- A robot's hanging gripper has a thin shelf behind it, of 1.5 mm clear polycarbonate, which carries a small valve. This part stiffens the shelf's rear edge.
- Shelf: flat, about 50 mm wide at that edge, with two 4.4 mm holes 38.1 mm apart, parallel to the edge. The part lies on top.
- Room: 8 mm behind the line of holes, because the robot's base passes there as the gripper goes down, tilted by its load.
- Load: under 1 N, from the valve and the pull of its hose, plus knocks.
- It hangs on the ropes, so a few grams at most.
- Quantity: one a year. Indoors.

The shelf bends because it is thin, so the cure is height, not thickness. An angle with 12.7 mm legs in 1.3 mm sheet is some 200 times as stiff as a flat strip of the same width and thickness, before holes. It weighs about 3.5 g in 5052-H32 aluminium.

It is cut by laser and bent square on the brake. One leg lies on the shelf, and the other stands up along the rear. That leg's outer face is 6.35 mm behind the screws, inside the 8 mm allowed.

Both legs have 4.6 mm square holes at 12.7 mm pitch. The shelf's 38.1 mm is three pitches, so two of them take the screws, and the others save weight.

The bar is four pitches long, 50.8 mm, with the screws in the end holes, so it covers the edge to within 1 mm. Six pitches, 76.2 mm, would cover it no better and run on past it at one side. Those last 27 mm would stiffen nothing, make up a third of the weight, and could catch the hose.

The model, in build123d:

```python
"""Tail bar. Perforated angle along x: one leg lies on z = 0, and the other stands up at +y."""

from build123d import *

P = 12.7  # pitch of the hole grid
HOLE = 4.6  # square holes
T = 1.3  # wall, and inner radius of the bend; thicker sheet would pull the holes beside it more
TAIL_BAR_HOLES = 4  # the end ones take the screws
FROM_FLOOR = (Align.CENTER, Align.CENTER, Align.MIN)

half = P / 2
with BuildPart() as part:
    with BuildSketch(Plane.YZ) as section:
        Polygon((-half, 0), (half, 0), (half, P), (half - T, P), (half - T, T), (-half, T), align=None)
        for corner, radius in (((half, 0), 2 * T), ((half - T, T), T)):
            fillet(section.vertices().sort_by_distance(corner)[0], radius)
    extrude(amount=TAIL_BAR_HOLES * half, both=True)
    with Locations((0, 0, 0), Location((0, half, half), (90, 0, 0))), GridLocations(P, P, TAIL_BAR_HOLES, 1):
        Box(HOLE, HOLE, T, align=FROM_FLOOR, mode=Mode.SUBTRACT)

result = part.part
```
